- Job: close the open side of a camera gimbal's drum, left and right, on a folding quadcopter. Visible, silver.
- Datum: the tilt axis, with x toward the back and heights outward from the drum's screw bosses. The left drum's bosses are 0.8 mm lower, and the tilt motor's flange, which the cover's screws hold too, brings them up to the same height.
- Opening: radius 8.95 mm round the axis, with a tail that narrows toward its end at x 13.4. The drum's rim stands 2.0 mm above the bosses, and the cover should lie flush in it.
- Screws: 1.4 mm thread-forming, 5 mm long, heads 2.7 mm across and 1.16 mm high, at (-7.1, 0), (7, 5.5) and (7, -5.5).
- On the right, camera leads up to 1.2 mm thick come out along the axis and turn back to the tail, with their middles 1.4 mm above the bosses. They must move without rubbing as the camera tilts. The pin that they come through turns with the camera, and its flange, 7.9 mm across, stands 0.2 mm above the bosses.
- The gimbal's motors are small, so keep it light.
- 100,000 a year, for both sides together.

The leads need more height than a flush 2 mm plate can give. Only their path is raised: a keyhole-shaped boss, round over the axis with a tail to the back, stands 1.3 mm proud. It is hollow to 2.2 mm above the bosses and keeps a 1.1 mm roof, so a 1.2 mm lead centred at 1.4 mm has 0.2 mm above it. Over the axis the hollow is 8.8 mm across, which clears the pin's flange by 0.45 mm all round.

The rest of the plate stays flush and fits the rim with a gap of 0.1 mm. A groove 0.3 mm wide and deep runs round the boss; it breaks into the front screw's counterbore and, at the tail's end, into the gap at the rim. The screw heads sink into 2.8 mm counterbores, all but 0.06 mm of their height, and bear on 0.9 mm of plate.

A round counterbore at the front screw would leave a lip of only 0.3 mm to the plate's edge, too thin to mould soundly. That counterbore therefore runs out through the edge at its full width of 2.8 mm; the head keeps its 0.9 mm of plate.

The outline, the screws and the boss are all symmetrical about x, so one piece fits either drum and one mould serves both. It is ABS, painted silver. The mould parts at the inner face, and nothing in the shape needs a slide.

The model, in build123d:

```python
"""Yoke cover."""

import math
from build123d import *

RIB = 0.9
DRAFT = 0.6
GIMBAL_CLEAR = 1.6
GIMBAL_HEAD_ROOM = 2.8
SEAM_GAP = 0.1
YOKE_R = 9.9
YOKE_BACK = 14.4
YOKE_TAPER = [(9, 9.2), (YOKE_BACK, 5.8)]  # the drum's outer edge along its tail, on the +y side
YOKE_COVER_T = 2.0
YOKE_RIM = 0.95
YOKE_SCREWS = [(-7.1, 0), (7, 5.5), (7, -5.5)]
KEYHOLE_R, KEYHOLE_TAIL, KEYHOLE_HALF, KEYHOLE_H, KEYHOLE_GROOVE = 5.5, 13.2, 3, 1.3, 0.3


def outline(points, radius=0):
    """A flat face through corners (x, y) or (x, y, radius)."""
    corners = [Vector(p[0], p[1]) for p in points]
    runs = []
    for k, here in enumerate(corners):
        r = points[k][2] if len(points[k]) > 2 else radius
        back, on = (corners[k - 1] - here).normalized(), (corners[(k + 1) % len(corners)] - here).normalized()
        half = math.radians(back.get_angle(on)) / 2
        runs.append((here + back * r / math.tan(half), here + (back + on).normalized() * (r / math.sin(half) - r), here + on * r / math.tan(half)) if r else (here,))
    edges = []
    for run, following in zip(runs, runs[1:] + runs[:1]):
        edges += [Edge.make_three_point_arc(*run)] if len(run) > 1 else []
        edges += [Edge.make_line(run[-1], following[0])] if (run[-1] - following[0]).length > 1e-6 else []
    return Face(Wire(edges))


def oblong(x0, x1, y0, y1, radius=0):
    return outline([(x0, y0), (x1, y0), (x1, y1), (x0, y1)], radius)


def mirrored(half):
    """The corners of a whole outline from those on its +y side."""
    return [*half, *[(p[0], -p[1], *p[2:]) for p in reversed(half) if p[1]]]


def drafted(face, start, end, angle=DRAFT, plane=Plane.XY):
    """The face, full size at height start above the plane, and drawn in by the draft toward end."""
    face = face.faces()[0]
    face = face if face.normal_at().Z > 0 else -face
    way = (0, 0, abs(end - start))
    solid = Solid.extrude_taper(face, way, angle) if angle else Solid.extrude(face, way)
    return plane.location * Pos(0, 0, start) * (solid if (solid.center().Z > 0) == (end > start) else solid.mirror(Plane.XY))


def peg(at, d, start, end, angle=DRAFT, plane=Plane.XY):
    """A boss or a core pin: d across at height start, narrowing by the draft toward end."""
    height = abs(end - start)
    base = Plane((*at, start), x_dir=(1, 0, 0), z_dir=(0, 0, end - start))
    solid = Solid.make_cone(d / 2, d / 2 - height * math.tan(math.radians(angle)), height, base) if angle else Solid.make_cylinder(d / 2, height, base)
    return plane.location * solid


def polar(r, angle):
    return r * math.cos(math.radians(angle)), r * math.sin(math.radians(angle))


def yoke_side(inset=0):
    (x1, z1), (x2, z2) = YOKE_TAPER
    r = YOKE_R - inset
    tangent = polar(r, 90 - math.degrees(math.atan2(YOKE_R - z1, x1)))
    with BuildSketch() as side:
        Circle(r)
        add(outline(mirrored([(0, 0), tangent, (x1 - 0.3 * inset, z1 - inset, 3), (x2 - inset, z2 - 0.55 * inset, 1)])))
    return side.face()


def keyhole(inset):
    with BuildSketch() as shape:
        Circle(KEYHOLE_R - inset)
        add(oblong(0, KEYHOLE_TAIL - inset, inset - KEYHOLE_HALF, KEYHOLE_HALF - inset, KEYHOLE_HALF - inset - 0.2))
        fillet(shape.vertices().filter_by_position(Axis.X, 3.5, KEYHOLE_R), 1.5 + inset)
    return shape.face()

top = YOKE_COVER_T + KEYHOLE_H
with BuildPart() as cover:
    add(drafted(yoke_side(YOKE_RIM + SEAM_GAP), 0, YOKE_COVER_T, 1))
    add(drafted(keyhole(-KEYHOLE_GROOVE), YOKE_COVER_T, YOKE_COVER_T - KEYHOLE_GROOVE, 0), mode=Mode.SUBTRACT)
    add(drafted(keyhole(0), YOKE_COVER_T - KEYHOLE_GROOVE, top, 3))
    fillet(cover.edges().group_by(Axis.Z)[-1], 0.9)
    add(drafted(keyhole(1.1), 0, top - 1.1, 0), mode=Mode.SUBTRACT)  # room for the lead
    for at in YOKE_SCREWS:
        add([peg(at, GIMBAL_CLEAR, 0, top, 0), peg(at, GIMBAL_HEAD_ROOM, RIB, top, 0)], mode=Mode.SUBTRACT)
    x, r = YOKE_SCREWS[0][0], GIMBAL_HEAD_ROOM / 2
    add(drafted(oblong(-YOKE_R, x, -r, r), RIB, top, 0), mode=Mode.SUBTRACT)  # the front counterbore runs out through the edge, where a lip would be too thin

result = cover.part
```
